We need a wiper that keeps chips out of a ball nut and grease in. One part must serve both ends of the nut: 4,000 a year.

Measure from the nut's end face. The recess is 27 mm in diameter and 5 mm deep, with an R0.8 corner at its floor. A radial M3 set screw, 2.7 mm from the end face, comes in until its tip is at 12 mm radius; it should hold the wiper against turning and sliding.

The screw shaft turns inside. Its crest is 20 mm in diameter. Its right-handed groove has a lead of 5 mm, a centre line at 10.55 mm radius, flanks about 1.6 mm from that line and a floor at 8.9 mm radius. At the set screw's angle, the groove's centre line lies 3.0 mm from the end face. Friction should be low, and there is oil and grease.

A plain ring would leave the groove open as a path for chips, so this one has a rib that fills it. The rib is 1.5 mm in radius on the groove's centre line. That leaves about 0.1 mm at the flanks and 0.15 mm at the floor: close enough to hold back chips and grease, without the drag of a rubbing lip. It covers 320 degrees; with less than a full turn it doesn't overlap itself, and the mould can open straight.

The material is PA6, which slides well on steel if the two do touch. The bore of 20.3 mm clears the crest by 0.15 mm and is flared at both ends.

A blind pocket of 3.2 mm takes the set screw's tip and holds the wiper in both directions. A side pin in the mould forms it, at the angle that puts the rib in the groove. The outside is 26.9 mm with a slight draft, and its inner edge is bevelled to clear the recess's corner.

The model, in CadQuery:

```python
"""Wiper. The rib runs in the screw's track; the pocket faces +x."""

import cadquery as cq

LEAD = 5
BALL_CIRCLE = 21.1
NUT_L = 51
WIPER_D, WIPER_W, WIPER_BORE = 27, 5, 20.3
RECESS_R = 0.8  # corner of the wipers' recesses
WIPER_SCREWS = (2.7, NUT_L - 2.7)  # M3
POCKET_D = 3.2
POCKET_R = 12
RIB_R, RIB_ANGLE = 1.5, 320  # the wiper's rib
FIRST_WINDOW_Z = 19.25
NUT_TRACK_Z = (FIRST_WINDOW_Z + LEAD / 2) % LEAD  # the track's distance from the end face, a quarter turn before it reaches the set screw
RIB_TURN = -90 - 360 * NUT_TRACK_Z / LEAD  # brings the wiper's rib in line with that track


def turned(points):
    """A turned piece, from the (diameter, z) pairs of its half section."""
    return (
        cq.Workplane("XZ")
        .polyline([(d / 2, z) for d, z in points])
        .close()
        .revolve(360, (0, 0), (0, 1))
    )


gap = 180 - RIB_ANGLE / 2
helix = cq.Wire.makeHelix(LEAD, LEAD * RIB_ANGLE / 360, BALL_CIRCLE / 2)
rib = (
    cq.Workplane("XZ")
    .center(BALL_CIRCLE / 2, 0)
    .circle(RIB_R)
    .sweep(cq.Workplane(obj=helix), isFrenet=True)
    .rotate((0, 0, 0), (0, 0, 1), gap + RIB_TURN)
    .translate((0, 0, LEAD * gap / 360))
)

pocket = (
    cq.Workplane("YZ", origin=(POCKET_R, 0, WIPER_SCREWS[0]))
    .circle(POCKET_D / 2)
    .extrude(WIPER_W)
)

wiper = (
    turned([(WIPER_BORE + 0.6, 0), (WIPER_D - 0.1, 0), (WIPER_D - 0.2, WIPER_W - RECESS_R),
            (WIPER_D - 2 * RECESS_R, WIPER_W), (WIPER_BORE + 0.6, WIPER_W), (WIPER_BORE, WIPER_W - 1), (WIPER_BORE, 1)])
    .union(rib)
    .intersect(cq.Workplane("XY").circle(WIPER_D).extrude(WIPER_W))
    .cut(pocket)
)

result = wiper
```
